On a motor's flat top this block lifts the power socket and hides one turn of slack in four 1.8 mm leads; the works needs 10,000 a year, tight to IP65. From the block's centre on that top, M4 threads lie 11.5 mm to either side, a grommet 12.6 mm across lies 8 mm behind, and an earth screw with an angled lug lies 9.5 mm ahead. The socket has a 38.1 mm square flange with M3 screws 29.4 mm apart each way, and a 28.5 mm body that reaches 5 mm below it. Sealing to the motor is by 2 mm rubber sheet, to be squeezed by about 0.45 mm, and the block must be earthed through its seat. The socket sits on a 1 mm rubber gasket of its own, and one of the four leads earths its shell, from the earth pin to the lug. The block may cover 42 mm square and stand 30 high.

Because the block has to conduct and seat firmly, it stands metal to metal on a 32 mm square foot. Round the foot runs a rebate 1.55 mm deep, so the rubber is squeezed by 0.45 mm however hard the screws are pulled.

It is die-cast in A380 with 1° of draft and machined on both ends. The base is 40.4 mm square, which leaves the top wide enough for the flange after draft and a 0.5 mm chamfer.

Inside is a cross-shaped room, 33 × 23 mm both ways at the top and 20 mm deep. The cross clears the socket's round body and leaves four corner posts for M3 threads 7 mm deep.

The floor is 3.8 mm thick over the foot. It has a round window for the grommet and a slot of 21.4 × 11 mm for the earth lug, and the two M4 screws pass between them. Total height is 23.8 mm.

The model, in OpenSCAD:

```openscad
// Riser block. z = 0 is the rebate's face, 1.55 above the motor's flat top; y points ahead, toward the shaft.

$fn = 96;
EPS = 0.01;

FRAME = 130;
HALF = FRAME / 2;
M4_HOLE = 4.5;
STOCK = 0.5;  // left on the castings for machining
GROMMET = [7.5, 12.6, 1.3];  // bore, flanges and their thickness
LEAD_AT = 76;
EARTH_AT = 58.5;  // like LEAD_AT and RISER_AT, a distance behind the motor's flange face
EARTH_WINDOW = [21.4, 11];  // in the riser's floor
SQUEEZED = 1.55;
RISER = 40;
RISER_BASE = RISER + 0.4;
RISER_R = 2.2;
RISER_DRAFT = 1;
RISER_CHAMFER = 0.5;
RISER_TOP = HALF + 23.8;  // above the axis
RISER_H = RISER_TOP - HALF - SQUEEZED;
RISER_AT = 68;
SHELL_ROOM = [33, 23];  // a cross between four corner posts, under the socket
SHELL_ROOM_R = 2;
SHELL_ROOM_DRAFT = 2.2;
RISER_FLOOR = 2.25;  // above the rebate
WINDOW_DRAFT = 5;
FOOT = 32;  // stands on the housing, inside the gasket
FOOT_R = 3;
RISER_SCREW_X = 11.5;
SHELL_HOLES = 29.4;
SHELL_THREAD = 7;  // depth of the M3 threads under it

function lean(depth, angle) = depth * tan(angle);

SHELL_SCREWS = [for (p = [[1, 1], [-1, 1], [-1, -1], [1, -1]]) p * SHELL_HOLES / 2];
RISER_SCREWS = [[-RISER_SCREW_X, 0], [RISER_SCREW_X, 0]];

function arc(centre, r, from, to, n = $fn / 4) =
    [for (i = [0:n]) let (a = from + (to - from) * i / n) centre + r * [cos(a), sin(a)]];

function turned(p, a) = [p.x * cos(a) - p.y * sin(a), p.x * sin(a) + p.y * cos(a)];

// The cross with its walls moved in; the arcs keep their centres.
function room_outline(inset) =
    let (
        a = SHELL_ROOM[0] / 2,
        b = SHELL_ROOM[1] / 2,
        r = SHELL_ROOM_R,
        quarter = concat(
            arc([a - r, b - r], r - inset, 0, 90),
            arc([b + r, b + r], r + inset, 270, 180),
            arc([b - r, a - r], r - inset, 0, 90)
        )
    )
    [for (k = [0:3]) for (p = quarter) turned(p, 90 * k)];

// The room for the leads under a receptacle.
module shell_room() {
    top = RISER_H + STOCK;
    lower = room_outline(lean(top - RISER_FLOOR, SHELL_ROOM_DRAFT));
    upper = room_outline(0);
    n = len(lower);
    polyhedron(
        points = concat(
            [for (p = lower) [p.x, p.y, RISER_FLOOR]],
            [for (p = upper) [p.x, p.y, top]]
        ),
        faces = concat(
            [[for (i = [0:n - 1]) i]],
            [[for (i = [0:n - 1]) 2 * n - 1 - i]],
            [for (i = [0:n - 1]) [i, i + n, (i + 1) % n + n]],
            [for (i = [0:n - 1]) [i, (i + 1) % n + n, (i + 1) % n]]
        ),
        convexity = 6
    );
}

// A round opening down through the floor; r is its radius at the floor's top.
module drafted_window(r) {
    depth = RISER_FLOOR + SQUEEZED + STOCK;
    translate([0, 0, RISER_FLOOR - depth])
        cylinder(h = depth + EPS, r1 = r - lean(depth, WINDOW_DRAFT), r2 = r + lean(EPS, WINDOW_DRAFT));
}

// The openings in the riser's floor: for the grommet and for the earth lug.
module riser_windows() {
    translate([0, RISER_AT - LEAD_AT, 0])
        drafted_window(GROMMET[1] / 2 + 0.8);
    translate([0, RISER_AT - EARTH_AT, 0])
        hull()
            for (side = [-1, 1])
                translate([side * (EARTH_WINDOW[0] - EARTH_WINDOW[1]) / 2, 0, 0])
                    drafted_window(EARTH_WINDOW[1] / 2);
}

// A blind thread from z = 0 down, at its major diameter, with the drilled hole beneath.
module tapped_hole(d, pitch, depth) {
    core = (d - pitch) / 2;
    drilled = depth + 2 * pitch;
    rotate_extrude()
        polygon([
            [0, EPS], [d / 2, EPS], [d / 2, -depth], [core, -depth],
            [core, -drilled], [0, -drilled - lean(core, 20)]
        ]);
}

module rounded_square(side, radius) {
    offset(r = radius)
        square(side - 2 * radius, center = true);
}

// The drafted block above the rebate, with its top edge chamfered.
module riser_body() {
    corner = RISER_BASE / 2 - RISER_R;
    edge = RISER_H - RISER_CHAMFER * cos(RISER_DRAFT);
    r_base = RISER_R - lean(STOCK, RISER_DRAFT);
    r_edge = RISER_R - lean(edge + STOCK, RISER_DRAFT);
    r_top = RISER_R - lean(RISER_H + STOCK, RISER_DRAFT) - RISER_CHAMFER;
    hull()
        for (x = [-corner, corner], y = [-corner, corner])
            translate([x, y, 0]) {
                cylinder(h = edge, r1 = r_base, r2 = r_edge);
                translate([0, 0, edge])
                    cylinder(h = RISER_H - edge, r1 = r_edge, r2 = r_top);
            }
}

difference() {
    union() {
        riser_body();
        // the foot, inside the rebate for the gasket
        translate([0, 0, -SQUEEZED])
            linear_extrude(SQUEEZED + 1)
                rounded_square(FOOT, FOOT_R);
    }
    // room for the leads between four corner posts
    shell_room();
    riser_windows();
    for (p = RISER_SCREWS)
        translate([p.x, p.y, -SQUEEZED - 1])
            cylinder(h = RISER_H + SQUEEZED + 2, d = M4_HOLE);
    for (p = SHELL_SCREWS)
        translate([p.x, p.y, RISER_H])
            tapped_hole(3, 0.5, SHELL_THREAD);
}
```
